- Two lugs carry the drop-down service door at the front of a benchtop vacuum coater. The door turns 95° about its lower edge.
- Datum: the pivot axis. It runs parallel to the cabinet's sill, 10 mm off its face. The sill is 2 mm steel sheet, flat from 10 mm below the axis to 40 mm above. Behind each lug a 6 mm steel gusset ties it to the cabinet's floor.
- A 6 mm hinge shaft turns in the lug.
- A bought 5 N m torque hinge sits against the outer side. Its flag is 3 mm thick, with M4 × 8 screws 14 and 25 mm up the sill from the axis, also 10 mm off the sill.
- The door's hinge leaf runs 0.6 mm from the inner side. A slot 9 mm wide in the door's lower edge passes over the lug.
- Load: 100 N on the open door's edge, 330 mm from the axis, against a stop 30 mm from it. Per lug: 100 · 330/30/2 = 550 N toward the sill.
- Dry laboratory; 80 a year.

The lug has to hold a shaft 10 mm off thin sheet and give two screws a thread. A flat piece of 6 mm S235 standing on edge does both. It is laser cut, welded to the sill and powder coated with the cabinet. The pivot hole and both threads are plugged for the coating: at 0.06 to 0.08 mm a side, it would leave the hole 5.94 to 5.98 mm wide, too small for the shaft.

The thickness leaves 1.5 mm on each side in the door's 9 mm slot. An M4 × 8 screw has 5 mm left after the flag, so it engages 5/0.7 = 7 turns. The torque hinge loads each screw with 5 N m/11 mm = 455 N.

The pivot hole is drilled to 6.1 mm for the 6 mm shaft. At 550 N it bears 550/(6 · 6) = 15 MPa.

The foot is 37 mm long, from 6 mm below the axis to 31 mm above. It therefore backs the whole flag, puts 6 mm of metal beyond the upper screw's centre and ends 9 mm short of the cabinet's opening. Both outer corners are rounded.

The part in build123d (millimetres):

```python
"""Hinge lug. Welded to the front frame's sill"""

from build123d import *

PIVOT = 10
LUG_T = 6
LUG_HOLE = 6.1
TORQUE_SCREW_XS = (14, 25)
LUG_FOOT = 31
KNUCKLE = 6
HERE, CUT = (Location(),), Mode.SUBTRACT
STANDING = (Align.CENTER, Align.CENTER, Align.MIN)


def up(z):
    return Pos(0, 0, z)


def chain(*links):
    """Every product of the places given; each link is one place or a list of them."""
    places = HERE
    for link in links:
        places = [a * b for a in places for b in (link if isinstance(link, (list, tuple)) else [link])]
    return places


TORQUE_SCREWS = [Pos(x, 0) for x in TORQUE_SCREW_XS]


def profile(points, plane=Plane.XY):
    """The face inside the points (u, v); a third number rounds that corner."""
    face = Face(Wire.make_polygon([p[:2] for p in points]))
    for u, v, r in (p for p in points if len(p) > 2 and p[2]):
        face = face.fillet_2d(r, [face.vertices().sort_by_distance((u, v, 0))[0]])
    return face.moved(plane.location)


def slab(points, z0, z1, plane=Plane.XY, mode=Mode.ADD):
    extrude(profile(points, plane.offset(z0)), z1 - z0, dir=plane.z_dir, mode=mode)


def boss(d, z0, z1, at=HERE, mode=Mode.ADD):
    with Locations(*chain(at, up(z0))):
        Cylinder(d / 2, z1 - z0, align=STANDING, mode=mode)


def hole(d, z0, z1, at=HERE):
    boss(d, z0, z1, at, CUT)


k = KNUCKLE
with BuildPart() as lug:
    slab([(-k, -PIVOT), (LUG_FOOT, -PIVOT), (LUG_FOOT, k, k - 1), (-k, k, k - 0.5)], 0, LUG_T)
    hole(LUG_HOLE, 0, LUG_T)
    hole(4, 0, LUG_T, TORQUE_SCREWS)

result = lug.part
```
